A welding robot stands on a pedestal, and the pedestal stands on a welded pallet that a forklift can move. This part is the pallet's top.

Datum: the centre of the deck.
- Below it, two fork tubes 200 mm wide and 760 mm long are welded on, parallel to y, centred at x = −70 and +340.
- Plates that close the pallet's sides are welded under or against its edges.
- On top stands the pedestal's foot, 580 × 500 mm and 20 mm thick. Four M16 × 40 bolts with 3 mm washers hold it at x = ±255, y = ±215. Two of them lie over a tube and two over a closed space, so none can be reached from below.
- An emergency stop tilts the pedestal with up to 2.9 kN m, in any direction.
- The pallet is held by only two floor anchors, through tabs outside the deck, so weight low down is welcome. The whole unit may weigh 500 kg and the rest of it takes about 320 kg.
- Floor space is 1.1 × 1.1 m.
- 400 a year.

The bolts can't have nuts, so the deck itself must carry the threads. A bolt reaches 40 − 20 − 3 = 17 mm into it, and a 20 mm plate takes that without the tip touching the tube below. The engagement is just over one diameter. Across the short spacing the tilt pulls each bolt with 2,900 / (2 × 0.43) ≈ 3.4 kN. A slantwise tilt is the worst: it pulls one corner bolt with 2,900 / 4 × √(1 / 0.215² + 1 / 0.255²) ≈ 4.4 kN, which is still little for M16.

I make it 900 × 760 mm: as deep as the tubes are long, and 10 mm past the outer tube. In S235 it weighs 0.9 × 0.76 × 0.02 × 7,850 = 107 kg, which is useful ballast and stays within the mass left.

It is laser-cut, since it is a flat outline with holes, and then tapped. The cut edges get a 0.5 mm chamfer because hands meet them. The four threads are its only holes. Anchor holes near the corners, at ±375 and ±330 mm, would be of no use: the floor anchors go elsewhere, the two at x = +375 would end on the unbroken wall of a fork tube, and the two at −375 would lie over a closed space.

The part in CadQuery (millimetres):

```python
"""Pallet deck. The origin is the centre of its underside, with z up."""

import cadquery as cq

EDGE_BREAK = 0.5  # on cut edges that a hand meets

PLATE = 20
DECK, DECK_CORNER = (900, 760), 2
FOOT_BOLTS = (510, 430)
DECK_THREADS = 16

result = (
    cq.Workplane("XY")
    .box(*DECK, PLATE, centered=(True, True, False))
    .edges("|Z")
    .fillet(DECK_CORNER)
    .faces("|Z")
    .edges()
    .chamfer(EDGE_BREAK)
    .faces(">Z")
    .workplane(origin=(0, 0, PLATE))
    .rarray(*FOOT_BOLTS, 2, 2)
    .hole(DECK_THREADS)
)
```
